Three line sensors hang on their own wire leads, 20 mm below a robot car's circuit board, and would bend if knocked. Four equal pieces, stacked on the leads, are to fill that height and hold the sensors square.

The sensors stand side by side at 10 mm pitch, and each body is 5.8 mm wide and 10.2 mm deep. Each has four leads, 0.7 mm across, in a row from front to back at 2.54 mm pitch, centred on the body. Other fittings leave 12 mm of depth, centred on the sensors; the width is free. The leads must be threaded by hand before soldering, and must not touch one another. The pieces carry only light knocks. 16,000 pieces a year.

Stacking four makes each piece 5 mm thick, and that suits the holes. At 0.9 mm across they are under six diameters deep; through a single 20 mm block they would be 22 diameters deep and likely to wander.

I cut the outline by laser from clear acrylic, which insulates the leads and needs no mould. The twelve holes are too fine for the beam at this thickness, so they are drilled on a router. They give 0.2 mm of clearance on the 0.7 mm leads: enough to thread four layers by hand, and still close enough to keep the sensors upright.

The outline is 25.8 × 10.2 mm, the same as the three sensor bodies together, so each body bears fully on the stack. At least 0.8 mm of acrylic stays outside the end holes and 1.6 mm between neighbours. The corners are rounded to 0.5 mm.

The model, in build123d:

```python
"""Sensor spacer."""

import math
from build123d import *

SENSOR, SENSOR_PITCH, SENSOR_Y = (5.8, 10.2, 8), 10, -27
SPACER_HOLE = 0.9
SPACER_T = 5
HEADER_PITCH = 2.54
sin, cos, tan = (lambda a, f=f: f(math.radians(a)) for f in (math.sin, math.cos, math.tan))


def turned(point, angle):
    return (point[0] * cos(angle) - point[1] * sin(angle), point[0] * sin(angle) + point[1] * cos(angle))


def row(ways, pitch, at=(0, 0), turn=0):
    """The pins of a connector, pin 1 first."""
    return [tuple(a + b for a, b in zip(at, turned(((k - (ways - 1) / 2) * pitch, 0), turn))) for k in range(ways)]


SENSORS_AT = row(3, SENSOR_PITCH, (0, SENSOR_Y), 180)
SENSOR_LEADS_AT = [row(4, HEADER_PITCH, at, 90) for at in SENSORS_AT]  # two T-1 packages in line

with BuildPart() as spacer:
    with BuildSketch():
        RectangleRounded(2 * SENSOR_PITCH + SENSOR[0], SENSOR[1], 0.5)
        with Locations(*[(x, y - SENSOR_Y) for leads in SENSOR_LEADS_AT for x, y in leads]):
            Circle(SPACER_HOLE / 2, mode=Mode.SUBTRACT)
    extrude(amount=SPACER_T)

result = spacer.part
```
